We need a seal between the two halves of a shoe-worn pod, against rain and sweat (IP44). The case must open for a new battery. Yearly need: 2,000.

Datum: the short wing's underside, x outward, y towards the ankle, mm. The seal sits on the base's floor, which is 2.5 above the datum and flat for x>12.5, bends over an arch of radius 30.5, and falls at 48° from x=−10.2 to x=−28.9. Screws stop the cover 1.3 above that floor. At front and rear the groove is 2.2 wide and starts 1.0 inside the case's outer face. At the height where the cover presses the seal, that face passes (−30,−16), (5,−34.7), (12,−35.6), (25,−35.6), (38,−29.5) in front and (−30,35.4), (0,22.9), (34,23.7) behind. Across the ends, 1.2 thick bulkheads press it, centred on x=−29.2 and x=38.1; the second steps in to x=33.8 between y=13.5 and y=18. Light screws close the case, so the seal must be soft.

Light screws cannot flatten solid rubber along a ring this long, so I use closed-cell foam. At 2 mm thick it is squeezed into the 1.3 mm gap by 0.7/2 = 35%, which leaves some squeeze where the case bows between screws.

The ring is one closed piece. A strip with a butt joint would leak at the joint. It is 1.6 mm wide, which leaves room in the 2.2 mm groove for the foam to spread. Where the case's face isn't square to the floor, ring and groove widen together, the ring to 1.8 mm at most. At the short end the bulkhead covers 1.2 mm of the 1.6 mm. The long end lies on the 48° slope, so the ring is cut 1.6/cos 48° = 2.4 mm wide there, and the bulkhead covers 1.2/cos 48° = 1.8 mm of it.

It is laser-cut flat from self-adhesive sheet, so it needs no tool, and is then laid over the arch. The adhesive holds it on the base while the cover is off.

CAD program (CadQuery, mm):

```python
"""Gasket."""

import math
import cadquery as cq

FAR = 80
DRAFT = 2
HEIGHT = 17
WING_SLOPE, ARCH_R, FOOT_DROP, FOOT_R = 48, 28, 32, 6
LONG_TIP, LONG_YAW, SHORT_TIP = (-39.8, 10, -FOOT_DROP), -6, (50, 0, 0)
FLANKS = ((LONG_TIP, 180 + LONG_YAW, DRAFT), ((0, -33, 0), 239, DRAFT), ((0, -35.7, 0), 270, DRAFT), ((45.5, -20, 0), 322, DRAFT), (SHORT_TIP, 0, DRAFT))
REARS = (((0, 22, 0), 78, 13), ((0, 22.6, 0), 95, 26))
FLANK_RADII = (13, 28, 16, 20)
REAR_R = 60
FLOOR = 2.5
LIP = 1
WIDE_FIT = 0.2
EDGE_CHAMFER = 0.3  # the base's lead-in
BULKHEADS = (((-29.2, 45), (-29.2, -45)), ((38.1, -45), (38.1, 13.5), (33.8, 18), (33.8, 45)))
GASKET_T, GASKET_W, GASKET_GAP = 2, 1.6, 1.3  # the bosses stop the shell when the foam is squeezed by 35%
GASKET_INSET = LIP + WIDE_FIT + EDGE_CHAMFER
BULKHEAD_T = 1.2


def facet(point, heading, lean, inset):
    h, up = math.radians(heading), math.radians(lean)
    normal = cq.Vector(math.cos(h) * math.cos(up), math.sin(h) * math.cos(up), math.sin(up))
    return cq.Plane(cq.Vector(*point) - normal * inset, normal=normal)


def lies_on(edge, *planes):
    return all(abs(p.toLocalCoords(edge.positionAt(t)).z) < 0.001 for p in planes for t in (0, 0.5, 1))


def touches(edge, shape):
    return all(shape.distance(cq.Vertex.makeVertex(*edge.positionAt(t).toTuple())) < 0.001 for t in (0.3, 0.6))


def faceted(planes, radii):
    """What lies behind a row of facets, with the creases between them rounded."""
    block = cq.Workplane("XY").box(2 * FAR, 2 * FAR, 1.2 * FAR)
    for plane in planes:
        block = block.cut(cq.Workplane(plane).rect(6 * FAR, 6 * FAR).extrude(4 * FAR))
    for one, other, radius in zip(planes, planes[1:], radii):
        block = block.edges().filter(lambda e: lies_on(e, one, other)).fillet(radius)
    return block


def sides(inset):
    """What lies within the flanks, and what lies beyond the rear facets, both moved so far inward."""
    flanks, rears = ([facet(*row, inset) for row in rows] for rows in (FLANKS, REARS))
    beyond = [cq.Plane(p.origin, normal=p.zDir * -1) for p in rears]
    return faceted(flanks, [r - inset for r in FLANK_RADII]), faceted(beyond, [REAR_R + inset])


def under(rise=0):
    """The room below the pod's underside, or below the surface that lies so far above it."""
    heel = -FOOT_DROP / math.tan(math.radians(WING_SLOPE))
    shift = rise * math.tan(math.radians(WING_SLOPE / 2))
    return (
        cq.Workplane("XZ")
        .polyline([(FAR, rise), (-shift, rise), (heel - shift, rise - FOOT_DROP), (-FAR, rise - FOOT_DROP), (-FAR, -FAR), (FAR, -FAR)])
        .close()
        .extrude(FAR, both=True)
        .edges(cq.selectors.NearestToPointSelector((-shift, 0, rise)))
        .fillet(ARCH_R + rise)
        .edges(cq.selectors.NearestToPointSelector((heel - shift, 0, rise - FOOT_DROP)))
        .fillet(FOOT_R - rise)
    )


def dry_room(grow, inset):
    """What lies between the bulkheads' middle lines, grown by so much, and so far inside the flanks and the rear."""
    flank, ankle = sides(inset)
    return (
        cq.Workplane("XY", origin=(0, 0, -FOOT_DROP - FLOOR))
        .polyline([point for line in BULKHEADS for point in line])
        .close()
        .offset2D(grow, "intersection")
        .extrude(HEIGHT + FOOT_DROP + FLOOR)
        .intersect(flank)
        .cut(ankle)
    )


def faces_at(shape, rise):
    level = under(rise).val().Shells()[0]
    return [f for f in shape.Faces() if all(touches(e, level) for e in f.Edges())]


def thickened(face, up):
    """The solid between a face and the surface that lies so far above it."""
    body = face.thicken(math.copysign(1, face.normalAt().z) * up)
    return cq.Solid.makeSolid(body.Shells()[0])


def seal_band(start, width):
    """The faces of a closed band on the base's floor, square below one that begins so far inside the outer edge of the shell's land."""
    blank = (
        dry_room(BULKHEAD_T / 2 - start, GASKET_INSET + start)
        .cut(dry_room(BULKHEAD_T / 2 - start - width, GASKET_INSET + start + width))
        .intersect(under(FLOOR + GASKET_GAP))
    )
    return [
        f
        for top in faces_at(blank.val(), FLOOR + GASKET_GAP)
        for f in faces_at(thickened(top, -GASKET_GAP), FLOOR)
    ]


pieces = [thickened(f, GASKET_T) for f in seal_band(0, GASKET_W)]
gasket = pieces[0].fuse(*pieces[1:], tol=1e-4)

result = cq.Workplane(obj=gasket)
```
